A 0.7 kg battery is strapped to a 1.5 mm tray on a drone, and it must never slide forward into the moving camera mount. The battery is 72 mm wide with 3 mm rounded edges and lies on a 2 mm rubber pad. From its front face to the tray's front edge there are 11 mm. The tray has two 3.4 mm holes, 40 mm apart across the aircraft and 3.5 mm ahead of the battery. A hard landing or sudden stop can push with 21 N. Batteries are changed by hand between flights. Two trays make 20 pieces a year.

A soft-cased battery should meet a broad, blunt face, and 21 N asks little of the material. A block of PA12, printed from powder, does this without a tool at 20 a year.

It is 50 mm wide, 7 mm deep and 10 mm high. With the holes on its centre line, its back face just touches the battery, and 4 mm of tray remain in front. The height matters most: the pad and the battery's rounded edge use up the first 5 mm, so 10 mm leaves about 4 mm of flat contact.

Two 2.3 mm pilot holes run right through for 2.9 mm tapping screws from the tray's other side. No nut or screw head then faces the battery. The upright corners have a 2 mm radius and the top edges 1 mm, so a battery pushed in by hand does not catch.

CAD program (OpenSCAD, mm):

```openscad
// Pack stop.

$fn = 96;

tapping_pilot = 2.3;  // for 2.9 mm tapping screws
pack_stop_size = [50, 7, 10];  // keeps a pack clear of the panning gimbal
pack_stop_screws = 40;
corner_radius = 2;
top_fillet = 1;
eps = 0.01;

pack_stop_holes = [for (s = [1, -1]) [s * pack_stop_screws / 2, 0]];

// Round post with its top edge filleted.
module post(height, radius, fillet) {
    rotate_extrude()
        polygon(concat(
            [[0, 0], [radius, 0]],
            [for (a = [0 : 3.75 : 90])
                [radius - fillet + fillet * cos(a), height - fillet + fillet * sin(a)]],
            [[0, height]]
        ));
}

module box(size, radius = 2, fillet = 1) {
    hull()
        for (x = [-1, 1], y = [-1, 1])
            translate([x * (size[0] / 2 - radius), y * (size[1] / 2 - radius), 0])
                post(size[2], radius, fillet);
}

// Plain holes through the full height.
module bores(places, diameter, depth) {
    for (p = places)
        translate([p[0], p[1], -eps])
            cylinder(d = diameter, h = depth + 2 * eps);
}

difference() {
    box(pack_stop_size, corner_radius, top_fillet);
    bores(pack_stop_holes, tapping_pilot, pack_stop_size[2]);
}
```
